A fault current has to get from the left side of a circuit breaker's frame to the earth strip under its truck: from a bare pad at x -290, y 377, z 58, with an M6 screw from outside and no access from inside, to an M8 stud at x 135, y 360 on the truck's floor at z 7 (x from the middle, y back from the front cover, z up from the rails). A shorter link on the right shares the 25 kA, and by their lengths, 480 and 180, this one gets 25 x 180 / 660 = 6.8 kA. On its way lie the truck's side lip, up to z 44 and x -287, an axle end at x -290, a support post up to y 351.5, a bend of the truck that starts at y 382 and a bar that slides at z 18, while the floor offers M5 threads at y 349, x -245 and -55; 1,500 a year.

The conductor is a strip of copper ETP, 30 x 3, laser-cut and folded to a stair. Tin keeps its joints from oxidising in condensation. Its 90 mm² carry 6,800 / 90 = 76 A/mm² in a fault.

The stair starts upright against the frame's pad and steps inward by 22, passing 0.5 above the truck's lip. It then drops to the floor well inside the axle's end. At 30 wide it just fits between the post and the truck's rear bend.

Nobody can hold a nut behind the pad, so an 8.7 hole takes a clinch nut, and the screw comes from outside. An M6 clinch nut needs about 8.6 from its centre to the edge. At y 377 it would have 5, with 5 - 4.35 = 0.65 of copper beside the hole, and it wouldn't hold; nor can the strip widen to 377 + 8.6 = 385.6, as the frame's back wall stands at y 384. So the hole lies at y 367, the middle of the strip, 15 from either edge. The frame's designer is asked to move the screw hole and its bare pad forward by 10, to y 367. Both sides of the frame are the same plate, so the right link's designer is asked to move that link's hole by the same 10.

On the floor the strip widens to 39. The two 5.5 holes for the M5 screws lie in the added width, and beside the stud's 9 hole 30 remain, so neither narrows the 90 mm² path. The screws keep the long run down, clear of the sliding bar. The end stops 14 past the stud and leaves room for the other link.

CAD program (build123d, mm):

```python
"""Left earth link."""

from build123d import *

SIDES = (-1, 1)
CLEAR = {3: 3.4, 4: 4.5, 5: 5.5, 6: 6.6, 8: 9, 10: 11, 12: 13.5, 16: 17.5}  # screw holes, ISO 273
FRAME_HALF, FRAME_T = 294, 4
INSIDE_HALF = FRAME_HALF - FRAME_T
BOND_SCREW = (367, 58)  # in the middle of the strip: a clinch nut needs 8.6 to the edge
BOND_Y, BOND_T, BOND_STEP, BOND_BAR, CLINCH_HOLE = (352, 382), 3, 22, (256, 343), 8.7  # on the tray's floor a link widens from that corner, for its holes
BOND_FEET = [(x, BOND_BAR[1] + 6) for x in (-245, -55, 200, 245)]
TRAY_T = 3
TRAY_BOTTOM = 4
TRAY_TOP = 44
TRAY_FLOOR = TRAY_BOTTOM + TRAY_T
EARTH_STRIP_X = 150
STRIP_W = 60
STRIP_ENDS = (95, 372)
STRIP_GAP = 1
STRIP_STUDS = [(EARTH_STRIP_X + s * STRIP_W / 4, STRIP_ENDS[1] - 12) for s in SIDES]
CUT = Mode.SUBTRACT
RIGHT = (1, 0, 0)
BACK = (0, 1, 0)
UP = (0, 0, 1)


def outline(*corners):
    """A polygon; a third number is that corner's radius."""
    corners = [(c.X, c.Y) if isinstance(c, Vector) else c for c in corners]
    with BuildSketch() as sketch:
        Polygon(*[c[:2] for c in corners], align=None)
        for u, v, radius in (c for c in corners if any(c[2:])):
            fillet(sketch.vertices().sort_by_distance((u, v, 0))[0], radius)
    return sketch.sketch


def folded(thick, *path, inside=0):
    """The section of a folded sheet that lies to the left of the path; the inside radius is its thickness, unless one is given."""
    points, inside = [Vector(*p) for p in path], inside or thick
    normals = [(b - a).normalized().rotate(Axis.Z, 90) for a, b in zip(points, points[1:])]
    near, far = [], []
    for p, before, after in zip(points, normals[:1] + normals, normals + normals[-1:]):
        q, turn = p + (before + after) * (thick / (1 + before.dot(after))), before.cross(after).Z
        radii = [(), ()] if abs(turn) < 1e-6 else [(inside + thick,), (inside,)] if turn > 0 else [(inside,), (inside + thick,)]
        near.append((p.X, p.Y, *radii[0]))
        far.append((q.X, q.Y, *radii[1]))
    return outline(*near, *far[::-1])


def rounds(diameter, *centres):
    with BuildSketch() as sketch:
        with Locations(*(centres or [(0, 0)])):
            Circle(diameter / 2)
    return sketch.sketch


def along_x(sketch, start, end, mode=Mode.ADD):
    """Extrudes a sketch in (y, z) into the piece that is being built."""
    extrude(Plane.YZ.offset(start) * sketch, end - start, dir=RIGHT, mode=mode)


def along_y(sketch, start, end, mode=Mode.ADD):
    """Extrudes a sketch in (x, z)."""
    extrude(Plane.XZ.offset(-start) * sketch, end - start, dir=BACK, mode=mode)


def along_z(sketch, start, end, mode=Mode.ADD):
    """Extrudes a sketch in (x, y)."""
    extrude(Plane.XY.offset(start) * sketch, end - start, dir=UP, mode=mode)


side = -1

wall, step_x, step_z, end = side * INSIDE_HALF, side * (INSIDE_HALF - BOND_STEP), TRAY_TOP + 0.5, EARTH_STRIP_X + side * STRIP_GAP
(corner, edge), top = BOND_BAR, TRAY_FLOOR + BOND_T
with BuildPart() as link:
    along_y(folded(BOND_T, *[(wall, BOND_SCREW[1] + 12), (wall, step_z), (step_x, step_z), (step_x, TRAY_FLOOR), (end, TRAY_FLOOR)][::-side]), *BOND_Y)
    along_z(outline((side * corner, BOND_Y[0]), (side * corner, edge, 3), (end, edge, 3), (end, BOND_Y[0])), TRAY_FLOOR, top)
    along_x(rounds(CLINCH_HOLE, BOND_SCREW), wall, step_x, CUT)
    along_z(rounds(CLEAR[5], *BOND_FEET), TRAY_FLOOR, top, CUT)
    along_z(rounds(CLEAR[8], *STRIP_STUDS), TRAY_FLOOR, top, CUT)

result = link.part
```
